This link turns on the base of a handling arm and carries the shoulder. Datum: turning axis, z from the bed, x forward, mm.

Below, at z 174, a round floor enters with a Ø150 pilot 2 high: six M6 at radius 83, at 0, 38, 125, 180, 235, 322°, and a 4 mm dowel at 208°. The shoulder axis runs crosswise at x 50, z 330. A 100 wide arm, which flares to 186 from 103 beyond the axis, swings there, 89° back and 141° forward. Its gear, Ø142 with twelve M5 on Ø132, seats at y 66 from outside; a Ø125 × 13 bearing faces it, outer face at y −73. Both have Ø122 × 6 seals.

The shoulder motor, 60 square and 132 long, lies crosswise at (24.4, 215.5), and must come out sideways. Its plate takes M5 at (−14.6, 234.5) and (63.4, 219.5), y 68. Covers close both sides at y ±86; place their screws.

The link turns 170° each way; a Ø12 pin in a Ø16 cap, on the base at x −108.5 and up to z 178, stops it just beyond. Ten leads rise through the floor and up the cheek at −y, under a clamp on two M3 at (8.1, 267.6) and (41.9, 255.2), y −75.

Peak 333 N m at the shoulder. Coolant. Bores over 100 can't be bored here. 5,000 a year.

An arm held on both sides suggests a fork: two hollow cheeks on a round foot, 104 mm apart, so the 100 mm arm has 2 mm of air each side. The cheeks and the motor's room connect inside, which only sand cores can form, so this is an A356 gravity die casting with 4 mm walls.

The motor lies in a hump between the cheeks' feet. The cheek on the gear side reaches lower than the other, and a window in its inner web lets the motor out without lifting the arm.

Gear and bearing seats, Ø142 and Ø125, are too large to bore. They are milled with stock in one holding, because the two sides share an axis, then each is honed to size; a hone follows the bore that it finds. The gear's screw holes are blind, so grease and coolant find no path through them.

Cast bosses on the hump carry pads that end the arm's swing.

The part in CadQuery (millimetres):

```python
"""Turret."""

import math
import cadquery as cq

SHOULDER_X, SHOULDER_Z = 50, 330  # the shoulder axis, J2, from the turning axis, J1, and from the bed
X, Y, Z = cq.Vector(1, 0, 0), cq.Vector(0, 1, 0), cq.Vector(0, 0, 1)
DRIVE, IDLE = 1, -1  # the sign of y on the belt side and on the harness side
WALL = 4
DRAFT = math.tan(math.radians(1.2))
STOCK = 1.5  # on cast faces that are machined
LEAD_IN = 0.5
SLIDE = 0.03
FLOAT = 0.5
MARK = (2, 1.2)  # a drilled witness dot. Two face each other across each joint at its zero, and tell the encoder's right turn after a battery, belt or motor change
PITCH = {2.5: 0.45, 3: 0.5, 4: 0.7, 5: 0.8, 6: 1, 8: 1, 12: 1}  # M8 and M12 are the fine threads of fittings
CLEAR = {2.5: 2.9, 3: 3.4, 4: 4.5, 5: 5.5, 6: 6.6, 10: 11}
J2_RING_D, J2_RING_BOLTS, J2_HUB_D = 142, (132, 12, 5), 112  # of the reducer; bolts: circle, count, thread
DOWEL = (4, 10)
DOWEL_DEPTH = 5
J2_MOTOR_SQUARE = 60
MOTOR_SOCKET = (7, 12, 10)
J2_BEARING = (100, 125, 13)  # 6820
J2_SEAL = (112, 122, 6)
SEAL_LEDGE = 1.5  # of an idle cheek, on which its seal stops
J2_BELT = (5, 75, 24, 32)  # pitch, teeth, motor teeth, input teeth
BUMPER, BUMPER_BOSS = (18, 50, 5), 6
BUMPERS = [(-30, 249.5, -3), (71, 226, 42)]


def centres(pitch, teeth, motor_teeth, input_teeth):
    """The distance between the two pulleys of a belt."""
    free = pitch * (teeth - (motor_teeth + input_teeth) / 2)
    step = pitch * (input_teeth - motor_teeth) / math.pi
    return round((free + math.sqrt(free**2 - 2 * step**2)) / 4, 2)


BARREL_R, BASE_TOP, SEAM = 99, 173, 1
MARK_PAD = (16, 1)  # width and height of the pad that carries the J1 mark
STOP_LUG, STOP_HALF = [(96, 176, 3), (114, 173, 3), (114, 180, 3), (90, 194, 3)], 8  # on the turret
TURRET_BOTTOM, TURRET_FOOT_TOP = BASE_TOP + SEAM, 195
CHEEK_GAP = 52
CHEEK_LAND = 86
CHEEK = {IDLE: [(SHOULDER_X, SHOULDER_Z, 79), (-232, 348, -200), (-38, 229, 26), (6, 316, 120), (56, 240, 36), (168, 236, -70)],
         DRIVE: [(SHOULDER_X, SHOULDER_Z, 83), (-232, 348, -196), (-38, 229, 26), (-2, 205.5, 26), (48, 205.5, 26), (56, 240, 36), (168, 236, -67)]}
CHEEK_ROOT = {IDLE: [(SHOULDER_X, SHOULDER_Z, 80), (-229, 358, -196), (-47, 226, 27), (6, 314, 120), (56, 239, 37.5), (170, 234, -70)],
              DRIVE: [(SHOULDER_X, SHOULDER_Z, 84), (-229, 358, -192), (-47, 226, 27), (-2, 205.5, 27), (48, 205.5, 27), (56, 239, 37.5), (170, 234, -68)]}
CHEEK_CHAMFER, LAND_RUNOUT = 4, 0.8  # the inner edge clears the arm's flare; the cutter runs so far past the land
HUMP = [(-62, 228, 15), (-100, 170, 10), (-100, 120, 10), (104, 120, 10), (95, 176, 10), (32.5, 236, 15), (13, 236, 15), (-13, 258, -15)]  # over the J2 motor
SHOULDER_SCREWS = {IDLE: [(115, 366), (-24.5, 327), (-52.5, 242), (-52, 215), (71, 215), (87, 240)],
                   DRIVE: [(126.5, 343), (50, 407.5), (-27.5, 335), (-54, 242), (-19, 193), (65, 193.5), (88.5, 240)]}
FLOOR_BOLT_R, FLOOR_BOLT_ANGLES, FLOOR_DOWEL_ANGLE = 83, (0, 38, 125, 180, 235, 322), 208
J2_SEAT, J2_WEB_IN, J2_WEB, J2_MOTOR_Z = 66, 63, 68, 215.5
J2_MOTOR_X = round(SHOULDER_X - math.sqrt(centres(*J2_BELT) ** 2 - (SHOULDER_Z - J2_MOTOR_Z) ** 2), 2)
J2_EARS, J2_EAR_SEAT = [(-39, 19), (39, 4)], 26  # of the motor plate, from the motor's axis
WEB_HOLES = [(-34, 233), (-45, 227), (-32, 222), (-42, 216), (-23, 212)]  # they vent the belt's room into the turret
TURRET_CLAMP_R, TURRET_CLAMP_ANGLE, TURRET_CLAMP_Y = 73, 250, -75  # from J2
FLOOR_PILOT = 150
TURRET_MOUTH = 172
CLAMP_HOLES = 36


def outline(circles, inset=0, y=0):
    """A side view that runs anticlockwise round circles (x, z, radius) and along the tangents between them."""
    rounds = [(cq.Vector(x, y, z), r - inset) for x, z, r in circles]
    pairs = list(zip(rounds, rounds[1:] + rounds[:1]))
    normals = [math.atan2((b - a).z, (b - a).x) - math.acos((p - q) / (b - a).Length) for (a, p), (b, q) in pairs]
    edges = []
    for k, ((a, p), (b, q)) in enumerate(pairs):
        sweep = (normals[k] - normals[k - 1]) % math.tau - math.tau * (p < 0)
        ways = [cq.Vector(math.cos(t), 0, math.sin(t)) for t in (normals[k - 1], normals[k - 1] + sweep / 2, normals[k])]
        edges += [cq.Edge.makeThreePointArc(*(a + way * p for way in ways)), cq.Edge.makeLine(a + ways[2] * p, b + ways[2] * q)]
    return cq.Wire.assembleEdges(edges)


def prism(circles, *levels):
    """A side view drawn along y through levels (y, inset)."""
    return cq.Workplane(obj=cq.Solid.makeLoft([outline(circles, inset, y) for y, inset in levels], True))


def drafted(circles, half, inset=0):
    """A side view drawn to both sides of the parting, with draft."""
    return prism(circles, (-half, inset + half * DRAFT), (0, inset), (half, inset + half * DRAFT))


def block(x, y, z):
    """A box between two values of x, y and z."""
    size = [abs(b - a) for a, b in (x, y, z)]
    return cq.Workplane().box(*size, centered=False).translate((min(x), min(y), min(z)))


def spun(profile, at=cq.Vector(0, 0, 0), way=Z):
    """A closed profile of (diameter, height) revolved about way."""
    points = [(p[0] / 2, p[1]) for p, q in zip(profile, profile[-1:] + profile) if p != q]
    solid = cq.Workplane("XZ").polyline(points).close().revolve(360, (0, 0), (0, 1)).val()
    return cq.Workplane(obj=solid.moved(cq.Location(cq.Plane(at, X, way))))


def boss(points, d, y0, y1):
    return cq.Workplane("XZ", origin=(0, y0, 0)).pushPoints(points).circle(d / 2).extrude(y0 - y1)


def ring_bolts(at):
    """The screws in the reducer's ring."""
    d, count, _ = J2_RING_BOLTS
    turns = [math.tau * (k + 0.5) / count for k in range(count)]
    return [at + (X * math.cos(t) + Z * math.sin(t)) * (d / 2) for t in turns]


def bumper_bosses():
    long, wide = BUMPER[0] + 2, BUMPER[1] + 2
    pad = cq.Workplane().box(long, wide, BUMPER_BOSS, centered=(True, True, False)).translate((0, 0, -BUMPER[2] - BUMPER_BOSS))
    return [pad.rotate((0, 0, 0), (0, 1, 0), angle).translate((x, 0, z)) for x, z, angle in BUMPERS]


def on_side(points, y):
    return [cq.Vector(x, y, z) for x, z in points]


def on_floor(angle):
    t = math.radians(angle)
    return cq.Vector(FLOOR_BOLT_R * math.cos(t), FLOOR_BOLT_R * math.sin(t), TURRET_BOTTOM)


def holes(points, way, d, depth):
    """Drilled holes, with the drill's point."""
    profile = [(0, 0), (d, 0), (d, depth), (0, depth + 0.18 * d)]
    return cq.Workplane().newObject([spun(profile, point, way).val() for point in points])


def tapped(points, way, d, depth, flat=False):
    """Threaded holes, each with its tap drill's hole below the thread."""
    drill, end = round(d - PITCH[d], 2), depth + (1.6 if flat else 3) * PITCH[d]
    tip = end if flat else end + 0.18 * drill
    profile = [(0, 0), (d, 0), (d, depth), (drill, depth), (drill, end), (0, tip)]
    return cq.Workplane().newObject([spun(profile, point, way).val() for point in points])


def witness(at, way):
    """A zero mark on the face at a point."""
    return holes([cq.Vector(*at) - way * 0.5], way, *MARK)


def bore(at, way, steps):
    """A stepped bore (diameter, depth), widest first. The steps that have room for it get a chamfer."""
    profile, top, wide = [(0, 0)], 0, math.inf
    for d, depth in steps:
        profile += [(d + 2 * LEAD_IN, top), (d, top + LEAD_IN)] if wide - d >= 9 else [(d, top)]
        profile.append((d, depth))
        top, wide = depth, d
    return spun(profile + [(0, top)], at, way)


def seat_core(at, way, steps, cored):
    """The sand in a stepped seat that goes right through its wall. It leaves stock on each step."""
    profile, top = [(0, -STOCK)], -STOCK
    for d, depth in steps[:-1]:
        profile += [(d - 2 * STOCK, top), (d - 2 * STOCK, depth - STOCK)]
        top = depth - STOCK
    end = steps[-1][1] - 1
    return spun([*profile, (cored, top), (cored, end), (0, end)], at, way)


def drive_cheek():
    """Seat and seal of the reducer that goes into the cheek from outside."""
    _, seal_d, seal_t = J2_SEAL
    depth = CHEEK_LAND - J2_SEAT
    steps = ((J2_RING_D, depth), (seal_d, depth + seal_t), (J2_HUB_D + 2, CHEEK_LAND - CHEEK_GAP + 1))
    return cq.Vector(SHOULDER_X, CHEEK_LAND, SHOULDER_Z), -Y, steps


def idle_cheek():
    """Seat and seal of the bearing that faces the reducer, in line with the reducer's seat. It slides in its seat, and stays clear of the floor."""
    (_, d, t), (hub_d, seal_d, seal_t) = J2_BEARING, J2_SEAL
    d, t = d + SLIDE, t + FLOAT
    depth = SEAL_LEDGE + seal_t + t
    steps = ((d, t), (seal_d, t + seal_t), (hub_d + 2, depth + 1))
    return cq.Vector(SHOULDER_X, -CHEEK_GAP - depth, SHOULDER_Z), Y, steps


def mark_pad(low, high):
    half, y = MARK_PAD[0] / 2, -BARREL_R - MARK_PAD[1]
    points = [(-half, y), (half, y), (half + 3, y + 3), (-half - 3, y + 3)]
    return cq.Workplane("XY", origin=(0, 0, low)).polyline(points).close().extrude(high - low)


SHOULDER = [(SHOULDER_X, SHOULDER_Z)]
J2_SLOTS = [(J2_MOTOR_X + u, J2_MOTOR_Z + v) for u, v in J2_EARS]
J2_REDUCER_SEAT, J2_BEARING_SEAT = drive_cheek(), idle_cheek()
J2_IDLE_FACE, J2_IDLE_FACE_D = J2_BEARING_SEAT[0].y, 135
TURRET_CLAMP = (
    cq.Workplane("XZ", origin=(SHOULDER_X, TURRET_CLAMP_Y, SHOULDER_Z))
    .transformed(rotate=(0, 0, TURRET_CLAMP_ANGLE + 90))
    .transformed(offset=(0, -TURRET_CLAMP_R, 0))
    .plane
)
CLAMP_FEET, CLAMP_PAD = [(s * CLAMP_HOLES / 2, 0, 0) for s in (-1, 1)], CLAMP_HOLES + 9
TURRET_FEATURES = {
    "floor pilot": bore(Z * TURRET_BOTTOM, Z, ((FLOOR_PILOT, 2.5),)),
    "floor screws": tapped([on_floor(a) for a in FLOOR_BOLT_ANGLES], Z, 6, 13),
    "floor dowel": holes([on_floor(FLOOR_DOWEL_ANGLE)], Z, DOWEL[0], DOWEL_DEPTH),
    "J2 reducer seat": bore(*J2_REDUCER_SEAT),
    "J2 reducer screws": tapped(ring_bolts(cq.Vector(SHOULDER_X, J2_SEAT, SHOULDER_Z)), -Y, J2_RING_BOLTS[2], 11.2, flat=True),  # outside the seal, so their holes are blind
    "J2 motor plate screws": tapped(on_side(J2_SLOTS, J2_WEB), -Y, 5, 11.5),
    "belt cover screws": tapped(on_side(SHOULDER_SCREWS[DRIVE], CHEEK_LAND), -Y, 4, 8),
    "J2 bearing seat": bore(*J2_BEARING_SEAT),
    "clamp screws": tapped([TURRET_CLAMP.toWorldCoords(foot) for foot in CLAMP_FEET], Y, 3, 8),
    "harness cover screws": tapped(on_side(SHOULDER_SCREWS[IDLE], -CHEEK_LAND), Y, 4, 8),
    "web holes": holes(on_side(WEB_HOLES, J2_WEB + STOCK + 0.5), -Y, CLEAR[6], 10),
    "J1 mark": witness((0, -BARREL_R - MARK_PAD[1], TURRET_BOTTOM + 4), Y),
    "J2 mark": witness((SHOULDER_X, -CHEEK_GAP - 8, SHOULDER_Z + 80), -Z),
}


def turret_form():
    """The turret as cast: its outside, and the sand cores with their prints."""
    land, bottom, d, top, half = CHEEK_LAND + STOCK, TURRET_BOTTOM - STOCK, 2 * BARREL_R, TURRET_FOOT_TOP, J2_MOTOR_SQUARE / 2 + 3
    outside = (
        prism(HUMP, *((s * y, (y - CHEEK_GAP - 2) * DRAFT) for s in (-1, 1) for y in (CHEEK_GAP + 2, CHEEK_LAND - 1)[::s]))  # between the cheeks a core forms it
        .intersect(spun([(0, top - 10), (d - 1, top - 10), (d - 14, 260), (0, 260)]))
        .union(spun([(0, bottom), (d, bottom), (d, top - 4), (d - 8, top - 1), (d - 30, top), (0, top)]))
        .cut(prism(CHEEK[DRIVE], (land, -LAND_RUNOUT), (land + 20, -LAND_RUNOUT - 20 * DRAFT)))
    )
    for side, root in CHEEK_ROOT.items():
        sections = [outline(root, CHEEK_CHAMFER, side * CHEEK_GAP), outline(root, 0, side * (CHEEK_GAP + CHEEK_CHAMFER)), outline(CHEEK[side], 0, side * land)]
        outside = outside.union(cq.Workplane(obj=cq.Solid.makeLoft(sections, True)))
    for part in (drafted(STOP_LUG, STOP_HALF), mark_pad(bottom, top - 7), *bumper_bosses()):
        outside = outside.union(part)

    room = (
        prism(HUMP, (-CHEEK_LAND + 5, WALL - 0.3), (J2_WEB_IN, WALL - 0.3))
        .intersect(spun([(0, top - 15), (d - 9, top - 15), (d - 23, 260), (0, 260)]))
        .union(spun([(0, bottom - 25), (TURRET_MOUTH, bottom - 25), (TURRET_MOUTH, bottom + 6), (d - 8, bottom + 9), (d - 8, top - 9), (d - 16, top - 5), (0, top - 5)]))
        .cut(block((-d, d), (CHEEK_LAND - 5, d), (0, 300)))
    )
    inner = FLOOR_PILOT / 2 - STOCK
    for a, high in (*((a, 22) for a in FLOOR_BOLT_ANGLES), (FLOOR_DOWEL_ANGLE, 11)):
        pad = block((inner, d / 2 + 8), (-8, 8), (bottom, bottom + high)).edges("|Z").fillet(7)
        room = room.cut(pad.rotate((0, 0, 0), (0, 0, 1), a))
    room = room.cut(boss(J2_SLOTS, 12, CHEEK_GAP, J2_WEB))
    for side, ring_d, ring in ((DRIVE, 159, J2_SEAT + 5), (IDLE, 139, J2_IDLE_FACE - STOCK)):
        pocket = prism(CHEEK[side], (side * (CHEEK_GAP + 5), WALL), (side * land, WALL), (side * (land + 15), WALL + 1))
        if side == DRIVE:  # the web, with the motor's window and a notch for its sockets
            web = (
                prism(HUMP, (0, -0.3), (J2_WEB + STOCK, -0.3))
                .cut(block((J2_MOTOR_X - half, J2_MOTOR_X + half), (0, land), (bottom, SHOULDER_Z)))
                .cut(block((J2_MOTOR_X - half - MOTOR_SOCKET[0], J2_MOTOR_X), (0, land), (J2_MOTOR_Z - 10, J2_MOTOR_Z + 10)))
            )
            pocket = pocket.cut(web)
        pocket = pocket.cut(boss(SHOULDER, ring_d, 0, ring))
        room = room.union(pocket).cut(boss(SHOULDER_SCREWS[side], 10, side * (J2_SEAT + 2), side * land))
    room = room.cut(cq.Workplane(TURRET_CLAMP).workplane(offset=STOCK).rect(CLAMP_PAD, 9).extrude(-20 - STOCK))
    room = room.union(seat_core(*J2_REDUCER_SEAT, J2_HUB_D - 2)).union(seat_core(*J2_BEARING_SEAT, J2_SEAL[0] - 2))
    return outside, room


outside, room = turret_form()
turret = outside.cut(room)
turret = turret.cut(cq.Workplane("XY", origin=(0, 0, TURRET_BOTTOM)).circle(BARREL_R + 2).extrude(-10))
for side, cheek in CHEEK.items():
    turret = turret.cut(prism(cheek, (side * CHEEK_LAND, -LAND_RUNOUT), (side * (CHEEK_LAND + 3), -LAND_RUNOUT)))
turret = (
    turret.cut(boss(SHOULDER, J2_IDLE_FACE_D, J2_IDLE_FACE, -CHEEK_LAND))
    .cut(cq.Workplane(TURRET_CLAMP).slot2D(CLAMP_PAD + 12, 12).extrude(STOCK + 1))
    .cut(boss(J2_SLOTS, J2_EAR_SEAT, J2_WEB, J2_WEB + STOCK + 1))
)
for feature in TURRET_FEATURES.values():
    turret = turret.cut(feature)

result = turret
```
